- Two of these sit end to end on a servo motor's shaft and carry its magnets: 60,000 a year.
- Together they are 45 mm long.
- Shaft: 23.97 mm, with one key 4 mm wide that stands 1.5 mm proud. Each core gets 18 mm of it, rounded at the outer end. The key carries the torque; retaining compound takes up the play in the bore and holds the core along the shaft.
- Magnets: eight to a core, evenly spaced, each 40° wide with an inner radius of 19.82 mm, glued on. They are 3 mm thick in the middle and 1.2 mm at the edges.
- The two rows must be 7.5° apart with the keyways in line. One part number should serve for both.
- Torque 3.6 N m per core at peak; speed up to 6000 rpm.
- The core closes the magnets' field, which is nearly steady in it.

Because the field hardly changes in the rotor, the iron can be solid, and a section that is constant along the axis can be pressed and sintered in one piece. Only the bore is ground, to 24 H7.

The core is 39.6 mm outside and 22.5 mm long. Eight ribs, 1.5 mm wide and 0.7 mm high, stand in the 1.7 mm gaps between the magnets and place them for gluing. They stay below the magnets' 1.2 mm edges.

The pattern is turned 3.75° from the keyway. A core put on end for end then has its magnets 3.75° off the other way, which makes the 7.5° with one press tool.

The keyway is 1.8 mm deep, so the key has 0.3 mm above it and bears only on its sides: 300 N on 16 × 1.5 mm is 12.5 MPa. Both mouths of the bore have a lead-in for sliding onto the shaft.

CAD program (FreeCAD, mm):

```python
"""Rotor core."""

import FreeCAD as App
import Part
from FreeCAD import Vector
import math

SLIP = 0.03
LEAD_IN = 0.5
SHEET_T = 0.5
SHEETS = 90
STACK_L = SHEETS * SHEET_T
POLES, SKEW = 8, 7.5
CORE_D, CORE_BORE, CORE_L = 39.6, 24, STACK_L / 2
CORE_RIB_W, CORE_RIB_H = 1.5, 0.7
KEY_W = 4
KEY_ROOM = 1.8

Z_AXIS = Vector(0, 0, 1)


def lean(height, draft):
    return height * math.tan(math.radians(draft))


def rounded_bar(x, length_x, length_y, height, radius):
    """An upright bar centred on (x, 0), with its four long edges rounded."""
    bar = Part.makeBox(length_x, length_y, height, Vector(x - length_x / 2, -length_y / 2, 0))
    upright = [e for e in bar.Edges if abs(e.BoundBox.ZLength - height) < 0.01]
    return bar.makeFillet(radius, upright)


def keyed_bore(d, length):
    bore = Part.makeCylinder(d / 2, length)
    key = rounded_bar(d / 2 + KEY_ROOM - KEY_W / 2, KEY_W, KEY_W + SLIP, length, 0.25)
    return bore.fuse(key)


def bore_lead_ins(d, length):
    """Both mouths of a sintered bore, at 30 degrees to the face."""
    r, c = d / 2, LEAD_IN
    return [Part.makeCone(r + c, r - c, 2 * lean(c, 30), Vector(0, 0, z), Vector(0, 0, way)) for z, way in ((0, 1), (length, -1))]


def core_body(length):
    """The poles lie half the skew off the keyway, so that a core turned end for end gives the second row."""
    rib = rounded_bar(CORE_D / 2, 2 * CORE_RIB_H, CORE_RIB_W, length, 0.3)
    ribs = [rib.rotated(Vector(0, 0, 0), Z_AXIS, k * 360 / POLES) for k in range(POLES)]
    body = Part.makeCylinder(CORE_D / 2, length).multiFuse(ribs).removeSplitter()
    return body.rotated(Vector(0, 0, 0), Z_AXIS, SKEW / 2 + 180 / POLES)


part = core_body(CORE_L)
part = part.cut(keyed_bore(CORE_BORE, CORE_L))
for lead_in in bore_lead_ins(CORE_BORE, CORE_L):
    part = part.cut(lead_in)

result = part.removeSplitter()
Part.show(result)
```
